The front of a chiller's control panel needs a covering for its display and five keys, which must stay readable and easy to press. Wet hands and spilt coolant are normal there, and nothing may get in to the electronics.

It is glued to a 0.3 mm spacer in a shallow recess. From the panel's middle, the spacer reaches 61.7 mm to each side. Its top is straight, 36.5 mm up; its lower edge bows from 39.1 mm down at the sides to 48.2 in the middle, with 2 mm corners. The recess is 0.3 mm wider on each side.

The spacer has a 66 × 44 mm window for the display and five 11.2 mm holes for the keys. In each hole a crowned button stands level with the spacer's surface. It moves 0.3 mm and its switch takes 1.6 N; the user should feel 2 to 4 N in all.

Cleaning is with 70% ethanol. We make 1,500 panels a year.

An unbroken sheet seals best, so this film has no openings at all: the keys are pressed through it and the display is read through it. That calls for a clear, tough film, and PET is both. Its resistance to repeated wiping with ethanol is to be tested.

Thickness decides how the keys feel. At 0.125 mm, with PET at 4 GPa, the plate stiffness is about 0.72 N mm. Bending the film by 0.3 mm over an 11.2 mm hole then takes 16π × 0.72 × 0.3 / 5.6² = 0.35 N. Stretching adds to that, so the total is to be measured on the keys. A film as thick as the spacer, 0.3 mm, would be 14 times as stiff in bending and would take more than the 4 N allowed by itself.

The outline repeats the spacer's, which gives the glue a closed border round display and keys. A flat shape like this is die cut in one stroke.

The model, in OpenSCAD:

```openscad
// Key film.

$fn = 96;

BEZEL_RIM = 9;
BEZEL = [71, 46.5, 57.5];  // half width, half height at the sides and at the crown
OVERLAY_TOP = 36.5;
KEY_FILM = 0.125;

// The bezel's outline, set in by inset.
module bowed(inset, corner) {
    u = BEZEL[0] - inset;
    side = BEZEL[1] - 0.8 * inset;
    crown = BEZEL[2] - inset;
    rise = crown - side;
    bow = (u * u + rise * rise) / (2 * rise);  // radius of the top and bottom arcs

    offset(r = corner) offset(delta = -corner)
        intersection() {
            square([2 * u, 2 * crown + 2], center = true);
            for_top(crown - bow, bow);
            for_top(bow - crown, bow);
        }
}

module for_top(y, r) {
    translate([0, y]) circle(r, $fn = 720);
}

thickness = KEY_FILM;

linear_extrude(thickness)
    difference() {
        bowed(BEZEL_RIM + 0.3, 2);
        translate([-BEZEL[0], OVERLAY_TOP]) square([2 * BEZEL[0], BEZEL[2]]);
    }
```
